A mop roller's gear motor needs a mount that also closes the end of the mop hood and carries one pivot of the floating unit. Coordinates run from the roller axis: y rearward, z up, x outward from the hood's end face.

The hood and trough to be covered span y -23.5 to 32 and z -10.6 to 23, with 1.7 mm pilots at y ±19, z 19. The motor goes outboard, its shaft on the axis. It has a 10 mm centring boss, 2 mm long, and M3 threads at y ±9, z -8 and 13. Its peak torque is 0.5 N m. The roller's end plug is at x -4. The pivot is a 5 mm saddle at y -53, z 0, x 3.4 to 7.4, and the unit swings from -9 to 2 degrees. Two chassis posts limit that from below: at y -32.5, top z -8.5, and at y -67, top z -5.5. Splashed with dirty water. 30,000 a year.

Nothing on this plate has to flex, so ABS is enough, injection moulded at 2.4 mm.

The motor bolts flat to the outer face. A 10.1 mm hole takes its boss and centres the shaft on the roller. Four 3.3 mm holes pass the M3 screws from the roller's side, where the 4 mm to the end plug leave room for their heads. The screws lie 12 to 16 mm from the axis, so 0.5 N m puts about 9 N on each, or 1.2 MPa where it bears on the plate.

The outline covers hood and trough, and runs forward as an arm 10 mm high with a tail past the pivot. Its lower edge, 5 mm under the pivot, meets the posts at the two ends of the swing. The pivot pin is part of the moulding: 4.9 mm in diameter, standing 5.2 mm out through the saddle, with a 2 mm core from the inner face to keep its wall even.

The part in CadQuery (millimetres):

```python
"""Mop drive end, about the roller's axis. Here x runs from the robot's middle: the hood's end face, the brief's x 0, lies at x = 79."""

import cadquery as cq

WALL = 2.4
THIN = 2
DRAFT = 0.6
LEAD_IN = 0.3
SMALL = dict(d=2.2, head=4.2, head_h=1.8, boss=4.8, pilot=1.7, clear=2.5)  # ST2.2 thread former
FLOAT_ARM_R = 5
FLOAT_TAIL = 14
FLOAT_PIN = 5
MOP_ENDS = (-95, 79)
MOP_PIVOT = 53
MOP_ROOF = 21
MOP_SIDES = (-23.5, 32)
MOP_LUGS = [(-19, 19), (19, 19)]
MOP_MOTOR_SCREWS = [(-9, -8), (9, -8), (-9, 13), (9, 13)]

CENTRE = [(0, 0)]
TRUNNION_L = 5.2

MOP_TOP, MOP_TRUNNION = MOP_ROOF + THIN, (-MOP_PIVOT, 0)

x = MOP_ENDS[1]
back = cq.Workplane("YZ", origin=(x, 0, 0))  # sketch in (y, z), heights along x
face = cq.Workplane("YZ", origin=(x + WALL, 0, 0))

plate = (
    back.center((MOP_SIDES[0] + MOP_SIDES[1]) / 2, (MOP_TOP - 11) / 2)
    .rect(MOP_SIDES[1] - MOP_SIDES[0], MOP_TOP + 11)
    .extrude(WALL)
    .edges("|X")
    .fillet(1.5)
)

# The trailing arm of a floating unit, with a tail that limits its lift.
arm_start, arm_end = MOP_TRUNNION[0] - FLOAT_TAIL, -15
float_arm = (
    cq.Workplane("YZ", origin=(x, 0, 0))
    .center((arm_start + arm_end) / 2, MOP_TRUNNION[1])
    .slot2D(arm_end - arm_start + 2 * FLOAT_ARM_R, 2 * FLOAT_ARM_R)
    .extrude(WALL)
)

# A pivot pin on the plate's face, cored from its back.
pin = (
    cq.Workplane("YZ", origin=(x + WALL, 0, 0))
    .pushPoints([MOP_TRUNNION])
    .circle((FLOAT_PIN - 0.1) / 2)
    .extrude(TRUNNION_L, taper=DRAFT)
)
core = (
    cq.Workplane("YZ", origin=(x, 0, 0))
    .pushPoints([MOP_TRUNNION])
    .circle(2 / 2)
    .extrude(TRUNNION_L, taper=DRAFT)
)

end = plate.union(float_arm).union(pin).cut(core)

# Holes for small screws, spot-faced so that two diameters of thread stand out at the back.
end = (
    end.copyWorkplane(face)
    .pushPoints(MOP_LUGS)
    .hole(SMALL["clear"])
    .copyWorkplane(face)
    .pushPoints(MOP_LUGS)
    .circle((SMALL["head"] + 0.4) / 2)
    .cutBlind(-(WALL - THIN), taper=DRAFT)
)

end = end.copyWorkplane(face).pushPoints(MOP_MOTOR_SCREWS).hole(3.3)
end = end.copyWorkplane(face).pushPoints(CENTRE).cskHole(10.1, 10.1 + 2 * LEAD_IN, 90)

result = end
```
